The elbow joint of a robot arm needs a body for gear, motor and electronics. Take z along the joint's axis, output toward −z, and x along the side port; the axes cross at zero. A Ø110 gear unit enters from −z, and twelve M4 screws on Ø102 clamp it and a bearing flange against z = −34. The Ø85 motor stator lies from z = −23 to −1. A rear bearing flange, Ø80.97, seats at z = 11 with four M4 screws on Ø95 at ±30 and ±150° to x; Ø107 electronics follow. The cap's gasket plane crosses z = 48 and rises 15° toward the port. A soft rubber band seals against the output end at z = −59; with the band off, a sliding ring's Ø112.4 lip slides 2.5 mm into that end, to make room for a spanner. At x = 70 the upper arm's Ø109.94 flange enters 10 mm, with ten M4 screws on Ø98 at ±36, 62, 88, 114 and 140° to z. A Ø4 shoulder screw through the port's +z side, at x = 64.6, sets the flange's angle. Four wires pass from port to electronics. Peak torque is 204 N m, sealing IP54, volume 600 a year.

A barrel with a side port, full of rooms and ribs, suits a casting, and at 600 a year a sand pattern is the affordable one. The A356 is treated to T6, then bored, so the seats share one axis.

From the output end the bore steps down: Ø110.09 for the gear, Ø85.06 for the bonded stator, then Ø81, whose shoulder stops the stator at z = −1. Behind it the room opens to Ø109 and leaves 4.5 mm of wall under the Ø118 skin.

The port's socket is Ø110 and 10 mm deep. Joint torque bends it about z. The screws crowd away from that axis, and the squared sines of their angles add up to 6.74: 204 / (0.049 × 6.74) = 620 N on the worst M4, which has 8 mm of thread engaged. Inside the screw circle, cored pockets between 4 mm ribs save weight. A channel 16 mm wide leads the wires to the rear room.

At the output end a Ø113 counterbore takes the sliding ring's lip. The skin there is only 1.5 mm thick, but it carries no more than the band's light squeeze.

CAD program (CadQuery, mm):

```python
"""Medium housing."""

from math import cos, radians, sin
import cadquery as cq

GEAR_PLAY = 0.09
BOND = 0.06
LEAD_IN = 0.5
SCREW_M, PITCH, TAP_DRILL = 4, 0.7, 3.3
WASHER_T = 0.8  # ISO 10644, captive on a hexagon screw
RIM_SLANT = 15
RING_PLAY, LIP_LAP = 0.4, 1  # the sliding ring's lip reaches under the band and onto the gear
LIP_ROOM, LIP_ROOM_L = 0.6, 2.5  # the nose is counterbored for that lip: play on diameter, greatest depth
COUPLING_ANGLES = sorted(side * (36 + 26 * k) % 360 for side in (1, -1) for k in range(5))
SHOULDER_D = 4
SHOULDER_L = 6
LOCATING_FLOAT = 0.4  # to each side along the axis, in the slot of the skirt
SPOT_D, SPOT_DEPTH = 6.5, 0.5
RIB, POCKET_CORNER, CHANNEL_W = 4, 2.5, 16  # ribs and wire channel in the side port
BEARING_W = 7
REAR_ANGLES, REAR_SPIGOT = (30, 150, 210, 330), 3.5
NOTCH_CORNER = 4.5
GEAR_SCREWS = 12

# The axis is z, with the output toward -z; the side port points along +x from the origin.
# skin
barrel_d = 118
neck_d = 116  # side port, nose and rings
nose = 59  # to the housing's output end
out = 71.5  # to the edge of the next link
port = 70  # to the edge of the side port
top = 82  # to the top of the cap
rim = 48  # to the middle of the slanted rim
bead = (2, 7)  # along the rim: how far it stands out, width
blend = 6  # between barrel and port
arch = 26  # to the crown of the arched step
ring_w = 6.5
lip_t = 1  # of that ring
# coupling
skirt = 10
coupling_circle = 98
coupling_screw_l = 18
pocket_ring = (22, 43)  # inner and outer radius of the ring of pockets in the port
# gear unit
gear_d = 110
pilot = 1.5  # depth of the output flange's recess round the circular spline
spline_w = 10
cross_w = 20.5  # crossed roller bearing
flex_t = 2.5  # rim of the flexspline
gear_circle = 102
gear_screw_l = 40
# motor
stator_d = 85
stack = 22
end_turns = 7
front_t = 5
rear_t = 5.5
rear_screw_l = 16
tube_d = 15  # output shaft
cavity_d = 109

# levels along the axis, from the output to the cap
z_spline = -out - pilot
z_inner = z_spline + spline_w
z_flex = z_inner + cross_w + 1
z_gear = z_flex + flex_t
z_shoulder = z_gear + front_t
z_front_bearing = z_gear + 0.5
z_stack = z_front_bearing + BEARING_W + 1.5 + end_turns
z_step = z_stack + stack
z_rear_bearing = z_step + end_turns + 1.5
z_rear_seat = z_rear_bearing + REAR_SPIGOT
# diameters and lengths that follow from the others
spanner_gap = z_inner + out  # holds the heads of the gear's screws over those of the coupling
hub_d = tube_d + 18
step_d = stator_d - 4
lip_d, lip_l = gear_d + RING_PLAY + 2 * lip_t, spanner_gap + LIP_LAP - ring_w
sink = WASHER_T  # of a flange's keyhole face: the washers end flush with the port's edge
z_locating = -(skirt + sink) / 2  # from that edge
coupling_grip = coupling_screw_l - skirt
gear_grip = z_inner + gear_screw_l - z_shoulder
rear_circle = (stator_d + cavity_d) / 2 - 2

# The side port's frame: origin in the middle of its edge, z outward, x toward the locating screw.
port_place = cq.Plane(origin=(port, 0, 0), xDir=(0, 0, 1), normal=(1, 0, 0))
rim_plane = cq.Plane(
    origin=(0, 0, rim),
    xDir=(cos(radians(RIM_SLANT)), 0, sin(radians(RIM_SLANT))),
    normal=(-sin(radians(RIM_SLANT)), 0, cos(radians(RIM_SLANT))),
)


def polar(r, angle):
    return r * cos(radians(angle)), r * sin(radians(angle))


def on_circle(d, angles):
    """Places on a bolt circle; angles is a list, or a number of even steps."""
    angles = [360 * k / angles for k in range(angles)] if isinstance(angles, int) else angles
    return [polar(d / 2, a) for a in angles]


def upright(r, bottom, height):
    """A cylinder on the axis, with its seam away from the port."""
    return (
        cq.Workplane("XY", origin=(0, 0, bottom))
        .cylinder(height, r, centered=(True, True, False))
        .rotate((0, 0, 0), (0, 0, 1), 180)
    )


def tapped(plane, places, grip):
    """Blind tapped holes along -z of the plane, for screws that go in by grip."""
    thread = cq.Workplane(plane).pushPoints(places).circle(SCREW_M / 2).extrude(-(grip + 2 * PITCH))
    drilled = cq.Workplane(plane).pushPoints(places).circle(TAP_DRILL / 2).extrude(-(grip + 4 * PITCH))
    return thread.union(drilled)


def housing_blank():
    """The outside of a housing, with its three ends left long."""
    big, spare = barrel_d / 2, 12
    blank = (
        upright(big, -nose - spare, nose + top + 2 * spare)
        .union(cq.Workplane("YZ").circle(neck_d / 2).extrude(port + spare))
        .edges()
        .filter(lambda e: e.geomType() not in ("LINE", "CIRCLE"))
        .fillet(blend)
    )
    # the barrel steps down to the nose along an arch
    step = (
        cq.Workplane("YZ")
        .moveTo(-big - 1, -arch + 1)
        .threePointArc((0, -nose + 2), (big + 1, -arch + 1))
        .lineTo(big + 1, -nose - 2 * spare)
        .lineTo(-big - 1, -nose - 2 * spare)
        .close()
        .extrude(big + 1, both=True)
        .cut(upright(neck_d / 2, -2 * nose, 4 * nose))
        .cut(cq.Workplane("YZ").circle(neck_d / 2 + blend + 0.3).extrude(port))
    )
    # bead along the slanted rim
    proud, wide = bead
    sections = [
        cq.Workplane(rim_plane)
        .workplane(offset=above)
        .ellipse((big + swell * proud) / cos(radians(RIM_SLANT)), big + swell * proud, rotation_angle=180)
        .val()
        for above, swell in ((4, 0.1), (0, 0.75), (-0.3 * wide, 1), (-0.65 * wide, 0.7), (-wide, -0.2))
    ]
    return blank.cut(step).union(cq.Workplane(obj=cq.Solid.makeLoft(sections)))


def housing_bore():
    """Room for the sliding ring's lip, seats for gear, stator and rear flange, and the cast room behind them."""
    gear, stator, pad = (gear_d + GEAR_PLAY) / 2, (stator_d + BOND) / 2, cavity_d / 2 - 1
    mouth, floor = (lip_d + LIP_ROOM) / 2, min(lip_l, LIP_ROOM_L) - nose
    return (
        cq.Workplane("XZ")
        .polyline([
            (0, -nose), (mouth, -nose), (mouth, floor),
            (gear + LEAD_IN, floor), (gear, floor + LEAD_IN), (gear, z_shoulder),
            (stator + LEAD_IN, z_shoulder), (stator, z_shoulder + LEAD_IN), (stator, z_step),
            (step_d / 2, z_step), (step_d / 2, z_rear_seat - LEAD_IN), (step_d / 2 + LEAD_IN, z_rear_seat),
            (pad, z_rear_seat), (pad, z_rear_seat + 2),
            (cavity_d / 2, z_rear_seat + 3), (cavity_d / 2, top), (0, top),
        ])
        .close()
        .revolve(360, (0, 0), (0, 1))
        .rotate((0, 0, 0), (0, 0, 1), 180)
    )


def port_pockets():
    """The cored pockets between the port's ribs, and the channel that leads the wires from its middle into the rear room."""
    inside, outside = pocket_ring
    web = cq.Sketch().circle(outside).circle(inside, mode="s")
    for angle in range(0, 180, 30):
        web = web.rect(2 * port, RIB, angle=angle, mode="s")
    web = (
        web.polygon([(0, 0), polar(port, -31), polar(port, 31), (0, 0)], mode="s")
        .vertices()
        .fillet(POCKET_CORNER)
    )
    depth = stator_d / 2 + 5 - port
    channel = (
        cq.Workplane(port_place)
        .center(outside / 2, 0)
        .rect(outside, CHANNEL_W)
        .extrude(depth)
        .edges("|X")
        .fillet(NOTCH_CORNER)
    )
    return (
        cq.Workplane(port_place)
        .placeSketch(web)
        .extrude(-port)
        .cut(upright(barrel_d / 2 - 0.25, -top, 2 * top))
        .union(cq.Workplane(port_place).circle(hub_d / 2 + 1).extrude(depth).union(channel))
    )


def cut_port(body):
    """Machines a port: the seat for a keyhole flange, ten tapped holes, and the slot of the locating screw."""
    r = gear_d / 2
    seat = (
        cq.Workplane("XZ")
        .polyline([(port, 0), (port, r + LEAD_IN), (port - LEAD_IN, r), (port - skirt, r), (port - skirt, 0)])
        .close()
        .revolve(360, (0, 0), (1, 0))
    )
    floor = cq.Plane(origin=(port - skirt, 0, 0), xDir=(0, 0, 1), normal=(1, 0, 0))
    # The locating screw sets only the angle: its slot lets the flange go down on the port's floor.
    locating_place = (port + z_locating, 0, neck_d / 2 - SPOT_DEPTH)
    slot = (
        cq.Workplane("XY", origin=locating_place)
        .slot2D(2 * LOCATING_FLOAT + SHOULDER_D, SHOULDER_D)
        .extrude(-SHOULDER_L)
    )
    spot = cq.Workplane("XY", origin=locating_place).circle(SPOT_D / 2).extrude(SPOT_D)
    return (
        body.cut(seat)
        .cut(tapped(floor, on_circle(coupling_circle, COUPLING_ANGLES), coupling_grip))
        .cut(slot)
        .cut(spot)
    )


part = (
    housing_blank()
    .cut(cq.Workplane("XY", origin=(0, 0, -nose)).rect(300, 300).extrude(-50))
    .cut(cq.Workplane("YZ", origin=(port, 0, 0)).rect(300, 300).extrude(50))
    .cut(cq.Workplane(rim_plane).rect(300, 300).extrude(100))
    .cut(housing_bore())
    .cut(port_pockets())
)
part = cut_port(part)

shoulder = cq.Plane(origin=(0, 0, z_shoulder), xDir=(1, 0, 0), normal=(0, 0, -1))
rear_seat = cq.Plane(origin=(0, 0, z_rear_seat), xDir=(1, 0, 0), normal=(0, 0, 1))
result = (
    part.cut(tapped(shoulder, on_circle(gear_circle, GEAR_SCREWS), gear_grip))
    .cut(tapped(rear_seat, on_circle(rear_circle, REAR_ANGLES), rear_screw_l - rear_t))
)
```
